Job: hold the wheel-motor driver of a mobile robot in an opening of its chassis plate, so that a technician can draw both out from below.

Requirements, measured from the middle of the opening, in mm:
- The chassis plate is 5 thick steel, 70 over the floor. Its opening is 156 in x by 100 in y, with M4 threads at (±85, ±35).
- The driver weighs 450 g. Its flange is 152 x 96 and 2 thick, with 4.5 holes at (±71, ±35), and lies level with the chassis plate's underside. The driver stands upward from there.
- Shocks of 5 g from sills, about 22 N.
- Nothing lower than 55 over the floor.
- Dry indoor air, with dust from the floor.
- Quantity: 200 a year.

The driver must pass down through the opening, so its carrier has to close that opening from below. A flat plate does this: 184 x 100 mm, lapping 14 mm under the chassis at each end, where its four screws go up into the M4 threads.

It is laser-cut from 4 mm aluminium sheet, tumbled to take off the sharp edges, and tapped. The 4 mm is set by the driver's own screws. They go into M4 threads in the plate, and 4 mm gives them more than five turns without nuts that could fall into the base. An M4 x 6 screw through the 2 mm flange ends level with the underside.

The 22 N of a shock is nothing for a plate of this thickness. With button heads it reaches down to about 64 mm over the floor. The corners are rounded to 6 mm.

The model, in CadQuery:

```python
"""Driver plate. Carries the wheel driver, and comes out downward with it."""

import cadquery as cq

DRIVER_PLATE = (184, 100, 4)
DRIVER_PITCH = (170, 70)
CLEAR = {3: 3.4, 4: 4.5, 5: 5.5, 6: 6.6}


def four(x, y):
    return [(i * x, j * y) for j in SIDES for i in SIDES]


SIDES = (-1, 1)
DRIVER_PLATE_HOLES = four(DRIVER_PITCH[0] / 2, DRIVER_PITCH[1] / 2)
DRIVER_TAPS = {4: four(71, 35)}

length, width, thickness = DRIVER_PLATE
plate = (
    cq.Workplane("XY")
    .box(length, width, thickness, centered=(True, True, False))
    .edges("|Z")
    .fillet(6)
    .translate((0, 0, -thickness))
)


def taps(body, by_size):
    for size, points in by_size.items():
        body = body.cut(
            cq.Workplane("XY").pushPoints(points).circle(size / 2).extrude(-thickness)
        )
    return body


plate = taps(plate, {CLEAR[4]: DRIVER_PLATE_HOLES})
plate = taps(plate, DRIVER_TAPS)

result = plate
```
